Each driven wheel of a warehouse robot hangs on a rocker, and this part holds the rocker's pivot above an 8 mm steel floor plate. Take the middle of the pivot axis as datum. The axis runs across the robot, 39 mm above the plate, and its pin is 20 mm in diameter. The rocker's boss measures 47.6 mm over its bush flanges, and the rocker's end sweeps a radius of 27 mm while it swings 3° each way; the rocker leaves toward the front, where its lower edge falls by up to 4°. Up to 650 N acts on the pivot, along the robot and upward, 25 mm outboard of the datum. The wheel's tread begins 50 mm ahead of the axis, and a steel web stands 42 mm inboard. The wheel must return to the same toe angle after a repair. Yearly need: 600.

What matters here is alignment: the outboard eye takes 650 × 55/60 = 600 N, which on 12 mm of thickness is a bearing pressure of only 2.5 MPa. The fork is milled from a block of 6061-T6, 72 × 64 × 54 mm, and both eyes are reamed in line. A bent bracket would need its eyes corrected after bending.

The slot is 48 mm wide, which leaves the boss 0.4 mm of side play, and it is open at both ends for the rocker. Its floor is 8 mm thick. It stays 4 mm below the rocker's round end, and about 1.6 mm below its lower edge at the front of the fork when the rocker swings down.

The rocker covers that floor, so the four M6 screws go down through the full height of the cheeks, where a key reaches them from above. A cheek of 12 mm just carries their 10 mm heads. Two 8 mm dowel holes, 50 mm apart along the robot, set the toe. The block is anodised, with the fits masked.

The model, in build123d:

```python
"""Fork. The origin is the middle of its underside, 39 mm below the middle of the pivot axis; x points outboard, y along the robot and z up."""

from build123d import *

BASE_Z = 23
BASE_T = 8
FLOOR = BASE_Z + BASE_T
PIVOT_Z = 70
FORK_W = 72
FORK_L = 64
FORK_H = 54
FORK_GAP = 48
FORK_FLOOR = 8
FORK_SCREWS = (60, 48)
FORK_DOWEL = 25
CLEAR = {3: 3.4, 4: 4.5, 5: 5.5, 6: 6.6, 8: 9, 10: 11}
LEAD_IN = 0.5
SIDES = (1, -1)
CORNERS = [(1, -1), (-1, -1), (1, 1), (-1, 1)]
ON_FLOOR = (Align.CENTER, Align.CENTER, Align.MIN)
X = Vector(1, 0, 0)
Z = Vector(0, 0, 1)


def at(origin, z=Z, x=None):
    return Plane(origin, x_dir=x, z_dir=z).location


def grid(w, h, x=0, y=0):
    return [(x + s * w / 2, y + t * h / 2) for s, t in CORNERS]


def holes(d, places, depth=None):
    with Locations(*places):
        Hole(d / 2, depth)


def bores(d, places, depth=None, lead=LEAD_IN):
    """Holes with a lead-in at the mouth."""
    with Locations(*places):
        CounterSinkHole(d / 2, d / 2 + lead, depth, counter_sink_angle=90)


with BuildPart() as fork:
    Box(FORK_W, FORK_L, FORK_H, align=ON_FLOOR)
    with Locations((0, 0, FORK_FLOOR)):
        Box(FORK_GAP, FORK_L, FORK_H, align=ON_FLOOR, mode=Mode.SUBTRACT)
    holes(CLEAR[6], grid(*FORK_SCREWS))
    holes(8, [(FORK_GAP / 4, s * FORK_DOWEL) for s in SIDES])  # two dowels set the wheel's toe
    bores(20, [at((FORK_W / 2, 0, PIVOT_Z - FLOOR), X)])

result = fork.part
```
